Datum: a robot's wrist centre, x toward the tool, y along the bend axis; mm. The part swings ±120° about y and carries the tool's reducer.

- Tool reducer at x 169: pilot 148, twelve M8 on Ø167.
- Left support: a Ø80 trunnion of the wrist body, with a 110 × 16 bearing at y 76 to 92 and an 80 × 100 seal inboard. The body fills radius 62 from y −55 to y 63, and widens on the right to radius 104 at y −72; its neck, of radius 51, runs back along x.
- Right support: a drum bolts on at y −93 with four M10 at x 133, z ±19 and ±51, and two Ø10 pins at x 144, z ±35.
- Two Ø108 gears at x 0 and x 104, y 95 to 105, run in grease. The second sits on a shaft in two 62 × 16 bearings, at y 38 and y 70, whose Ø53.5 bevel gear goes in from the left.
- Load: 165 kg at 515 from the centre; tool torque to 1,500 N m.
- Build rate: 1,500 a year.

The part is half a fork: a hollow arm on the left, a ring round the tool's reducer in front and a pad on the right for the drum. With the drum a separate piece, the housing can be slid over the trunnion from the side.

It is ductile iron, because several bearings and the reducer's threads crowd into a small body. A boss of Ø77, set 1 mm forward of the 62 mm bearings, leaves only 6.5 mm of metal round them toward the wrist, and in front the floor of the reducer's room comes within 3 mm of their seat.

The arm starts at y 65.5, clear of the wrist body, and ends at an open face at y 113, closed by a cover on eight M6 screws. Behind it are two overlapping rooms of Ø112, which give the gears 2 mm all round. Inboard of the cross shaft's bearings the bore is Ø56, so the bevel gear passes with the shaft already built up.

It is cast round one core and milled and bored from three sides; two grease ports and a gauge hole are drilled from above and below. Bearing seats and the reducer's pilot are then ground.

CAD program (CadQuery, mm):

```python
"""Tilt housing."""

import math
import cadquery as cq

DRAFT = 1.5
TIGHT, SLIP = 0.02, 0.02  # off a bore for a ring that is pressed; on one for a ring that slides
LEAD = 0.8
M = {6: (1, 5), 8: (1.25, 6.8), 10: (1.5, 8.5)}  # pitch, core
CLIP_GROOVE, CLIP_T = 65, 2  # DIN 472
DOWEL_D = 10
DOWEL_L = 30
DOWEL_HOLE = DOWEL_L / 2 + 2
GAUGE_HOLE = (6, 8)  # one on each side of every joint: a two-pin gauge drops into the pair at the axis's zero
RV6_OD, RV6_PILOT, RV6_PCD, RV6_COUNT = 183, 148, 167, 12
RV6_M, RV6_FLANGE, RV6_ROOM = 8, 20, 31
B6206_OD, B6206_WIDTH = 62, 16
B61916_OD, B61916_WIDTH = 110, 16
FORK_SEAL = (80, 100, 10)
MODULE = 2
TRANSFER_TEETH = 52
CROSS_BEARINGS = (38, 70)
J6_FACE = 169
FORK_Y = (66, 92, 113)  # gear arm: inner face, gear floor, cover face
FORK_R = 73
DRUM_RIM = -93
EAR_HOLES = [(133, z) for z in (-51, -19, 19, 51)]
EAR_DOWELS = [(144, -35), (144, 35)]


def tan(degrees):
    return math.tan(math.radians(degrees))


def polar(r, degrees):
    return (r * math.cos(math.radians(degrees)), r * math.sin(math.radians(degrees)))


def hull(workplane, circles):
    """The outline of a band round circles (u, v, r), listed anticlockwise."""
    normals = [math.degrees(math.atan2(b[1] - a[1], b[0] - a[0]) - math.acos((a[2] - b[2]) / math.dist(a[:2], b[:2])))
               for a, b in zip(circles, [*circles[1:], circles[0]])]

    def rim(c, angle):
        u, v = polar(c[2], angle)
        return (c[0] + u, c[1] + v)

    band = workplane.moveTo(*rim(circles[0], normals[-1]))
    for k, c in enumerate(circles):
        enter, leave = normals[k - 1], normals[k]
        band = band.threePointArc(rim(c, enter + (leave - enter) % 360 / 2), rim(c, leave))
        if k < len(circles) - 1:
            band = band.lineTo(*rim(circles[k + 1], leave))
    return band.close()


def outline(points):
    """A sketch through corners (u, v), or (u, v, radius) where they are rounded."""
    corners = [p[:2] for p in points]
    sketch = cq.Sketch().polygon([*corners, corners[0]])
    for u, v, radius in (p for p in points if len(p) == 3):
        sketch = sketch.reset().vertices(cq.selectors.NearestToPointSelector((u, v, 0))).fillet(radius)
    return sketch.reset()


def drilled(plane, points, d, deep, m=0, thread=0):
    """Drills with a 118 degree point, set at the points of a plane; with m the mouth is threaded."""
    r = d / 2
    mouth = [(r, -thread), (m / 2, -thread), (m / 2, 2)] if m else [(r, 2)]
    drill = (
        cq.Workplane("XZ")
        .polyline([(0, -deep - r / tan(59)), (r, -deep), *mouth, (0, 2)])
        .close()
        .revolve(360, (0, 0, 0), (0, 1, 0))
        .val()
    )
    return cq.Workplane(plane).pushPoints(points).eachpoint(lambda loc: drill.moved(loc), True)


def tapped(plane, points, m, thread):
    pitch, core = M[m]
    return drilled(plane, points, core, thread + 2 * pitch, m, thread)


CASE_SCREW = 5 * math.floor((RV6_FLANGE + 1.7 * RV6_M) / 5)  # rounded down to a step of 5: here it goes 1.25 diameters into the iron
CROSS_X = MODULE * TRANSFER_TEETH
FORK_FACE = cq.Plane((0, FORK_Y[2], 0), (1, 0, 0), (0, 1, 0))
FORK_HOLES = [(u, sign * v) for u, v in (polar(FORK_R - 9, 155), polar(FORK_R - 9, 105), (CROSS_X / 2, FORK_R - 12), (148, 50)) for sign in (1, -1)]
FORK_PLAN = [(0, 0, FORK_R), (140, -42, 28), (140, 42, 28)]
EAR_FACE = cq.Plane((0, DRUM_RIM, 0), (1, 0, 0), (0, -1, 0))
J6_CASE = cq.Plane((J6_FACE, 0, 0), (0, 1, 0), (1, 0, 0))

# drum pad, with a roof that slopes away to both sides
pad_plan = [(sign * u, sign * v, 16) for sign in (1, -1) for u, v in ((6, -52), (7.5, 0), (6, 52))]
roof = (
    cq.Workplane("YZ")
    .polyline([(10, 0), (10 - 100 * tan(35), 100), (-120, 100), (-120, -100), (10 - 100 * tan(35), -100)])
    .close()
    .extrude(250, both=True)
)
pad = hull(cq.Workplane("XZ", origin=(134, 0, 0)), pad_plan).extrude(-DRUM_RIM).intersect(roof)

# gear arm, its inner face drafted to both sides
draft_y = FORK_Y[0] - 0.5
drafted = (
    cq.Workplane("YZ")
    .polyline([(draft_y, 0), (draft_y + 100 * tan(DRAFT), 100), (150, 100), (150, -100), (draft_y + 100 * tan(DRAFT), -100)])
    .close()
    .extrude(250, both=True)
)
fork = (
    hull(cq.Workplane("XZ", origin=(0, FORK_Y[0] - 1, 0)), FORK_PLAN)
    .extrude(-(FORK_Y[2] + 1 - FORK_Y[0]))
    .faces("<Y")
    .edges()
    .fillet(13)
    .intersect(drafted)
)

# reducer bell and the boss of the cross shaft
bell = (
    cq.Workplane("XZ")
    .placeSketch(outline([(67, 0), (67.5, 9, 10), (93, 52, 20), (116, 52, 10), (131, 82, 10), (143, RV6_OD / 2, 10),
                          (J6_FACE, RV6_OD / 2), (J6_FACE, 0)]))
    .revolve(360, (0, 0, 0), (1, 0, 0))
)
boss = cq.Workplane("XZ", origin=(CROSS_X + 1, 0, 0)).circle(77 / 2).extrude(-(FORK_Y[0] + 5))

housing = fork.union(bell).union(boss).union(pad)

# room behind the reducer, and its pilot bore
pilot_r = RV6_PILOT / 2
reducer_room = (
    cq.Workplane("XY")
    .placeSketch(outline([(76, 0), (76, 8), (90, 31, 4), (J6_FACE - RV6_ROOM, 31), (J6_FACE - RV6_ROOM, pilot_r),
                          (J6_FACE - LEAD, pilot_r), (J6_FACE, pilot_r + LEAD), (J6_FACE, 0)]))
    .revolve(360, (0, 0, 0), (1, 0, 0))
)

# seal seat, fork bearing seat and gear room
gear_r = (CROSS_X + 8) / 2
seal_r = FORK_SEAL[1] / 2
fork_r = (B61916_OD - TIGHT) / 2
fork_seat = FORK_Y[1] - B61916_WIDTH
fork_bore = (
    cq.Workplane("XY")
    .polyline([(0, FORK_Y[0] - 1), (seal_r, FORK_Y[0] - 1), (seal_r, fork_seat - LEAD), (seal_r + LEAD, fork_seat),
               (fork_r, fork_seat), (fork_r, FORK_Y[1] - LEAD), (fork_r + LEAD, FORK_Y[1]),
               (gear_r, FORK_Y[1]), (gear_r, FORK_Y[2]), (0, FORK_Y[2])])
    .close()
    .revolve(360, (0, 0, 0), (0, 1, 0))
)

# gear way, seat and circlip groove for the two bearings of the cross shaft, and gear room
cross_r = (B6206_OD + SLIP) / 2
clip_r = CLIP_GROOVE / 2
clip_y = CROSS_BEARINGS[1] + B6206_WIDTH
clip_end = clip_y + CLIP_T + 0.1
cross_bore = (
    cq.Workplane("XY", origin=(CROSS_X, 0, 0))
    .polyline([(0, 0), (25, 0), (25, 14), (28, 14), (28, CROSS_BEARINGS[0]), (cross_r, CROSS_BEARINGS[0]),
               (cross_r, clip_y), (clip_r, clip_y), (clip_r, clip_end), (cross_r, clip_end),
               (cross_r, FORK_Y[1] - LEAD), (cross_r + LEAD, FORK_Y[1]),
               (gear_r, FORK_Y[1]), (gear_r, FORK_Y[2]), (0, FORK_Y[2])])
    .close()
    .revolve(360, (0, 0, 0), (0, 1, 0))
)

housing = housing.cut(reducer_room).cut(fork_bore).cut(cross_bore)

# cover screws and grease ports
housing = housing.cut(tapped(FORK_FACE, FORK_HOLES, 6, 12))
for sign in (1, -1):
    port = cq.Plane((105, 0, sign * 52), (1, 0, 0), (0, 0, sign))
    housing = housing.cut(drilled(port, [(0, 0)], 9, 26, 10, 11))

# reducer case screws, straddling the axes, and gauge hole
case_holes = [polar(RV6_PCD / 2, (k + 0.5) * 360 / RV6_COUNT) for k in range(RV6_COUNT)]
housing = housing.cut(tapped(J6_CASE, case_holes, RV6_M, CASE_SCREW - RV6_FLANGE + 3))
gauge = cq.Plane((J6_FACE - 9, 0, RV6_OD / 2), (1, 0, 0), (0, 0, 1))
housing = housing.cut(drilled(gauge, [(0, 0)], *GAUGE_HOLE))

# drum screws and pin seats
housing = housing.cut(tapped(EAR_FACE, EAR_HOLES, 10, 19))
housing = housing.cut(drilled(EAR_FACE, EAR_DOWELS, DOWEL_D, DOWEL_HOLE))

result = housing
```
